A vertical-shaft petrol engine of about 19 kg stands on a mower deck of 2.5 mm steel sheet and turns the blade at 3,000 rpm; this part stiffens the deck under it and centres it. From the crankshaft's axis, the engine has a foot 228 mm across, a 60 mm pilot 6 mm deep, and three M8 threads 18 mm deep on a 203 mm circle, one of them straight behind the axis. The deck has a 70 mm hole for the pilot and 9 mm holes under the threads, its ribs stand 179 mm to each side, and its exhaust opening begins 189 mm from the axis. One is needed for each of 400 mowers a year.

The sheet alone would flex under the engine's three bolts. A 5 mm S235 disc welded on top is eight times as stiff as the 2.5 mm deck, since stiffness goes with the cube of thickness.

It is 250 mm across. That leaves 11 mm around the engine's foot for the weld and stays clear of ribs and exhaust.

The 60.3 mm bore takes the pilot and sets the crankshaft's place; the deck's larger hole stays free of it. The 5 mm thickness also lies within the pilot's 6 mm. Three 9 mm holes pass the M8 bolts. With 7.5 mm of steel in all, a 25 mm bolt still has 17.5 mm in the engine's thread.

It is a flat laser-cut blank, with no bend and no machining.

The part in CadQuery (millimetres):

```python
"""Engine plate."""

import cadquery as cq

ENGINE_PLATE_T, ENGINE_PCD, ENGINE_PILOT = 5, 203, 60

result = (
    cq.Workplane("XY")
    .circle(125)
    .circle((ENGINE_PILOT + 0.3) / 2)
    .extrude(ENGINE_PLATE_T)
    .faces(">Z")
    .workplane(origin=(0, 0, ENGINE_PLATE_T))
    .polarArray(ENGINE_PCD / 2, 90, 360, 3)
    .hole(9)
)
```
